- Closes an unused cable port on top of a servo motor against dust and splashes (IP64).
- Port, from its centre: 17 mm hole; a 22 mm recess, 1.2 mm deep, holds an O-ring of 1.5 mm cord; four M3 threads, 6 mm deep, at the corners of a 19.8 mm square.
- Next to it, 29 mm from centre to centre, stands a cable socket with a 26 mm square foot. Its elbow swings over this port, 13.5 mm above the surface.
- No load but the O-ring's push and the odd knock.
- 3,000 wanted each year.

The recess for the O-ring is already in the port, so a flat plate is enough: it squeezes the 1.5 mm cord to 1.2 mm, or 20%. Laser-cut 5052 sheet needs no tool of its own, and paint finishes it like the motor.

The plate is 26 mm square, which leaves 3 mm to the socket's foot and 1.4 mm of metal outside the screw holes. The holes are 3.4 mm for M3 and lie outside the seal, so water that creeps along a screw doesn't get in.

At 5 mm it stays flat between the screws, and M3 × 10 screws reach 5 mm into the 6 mm threads. With low button heads the whole stands 6.7 mm high, well under the swinging elbow. The corners have a radius of 2.5 mm.

The part in OpenSCAD (millimetres):

```openscad
// Blanking plate.

$fn = 96;

clearance_m3 = 3.4;
port_pitch = 19.8;
port_flange = 26;
port_flange_r = 2.5;
blank_t = 5;

module port_screws() {
    for (sx = [1, -1], sy = [1, -1])
        translate([sx * port_pitch / 2, sy * port_pitch / 2])
            children();
}

linear_extrude(height = blank_t)
    difference() {
        offset(r = port_flange_r)
            square(port_flange - 2 * port_flange_r, center = true);
        port_screws()
            circle(d = clearance_m3);
    }
```
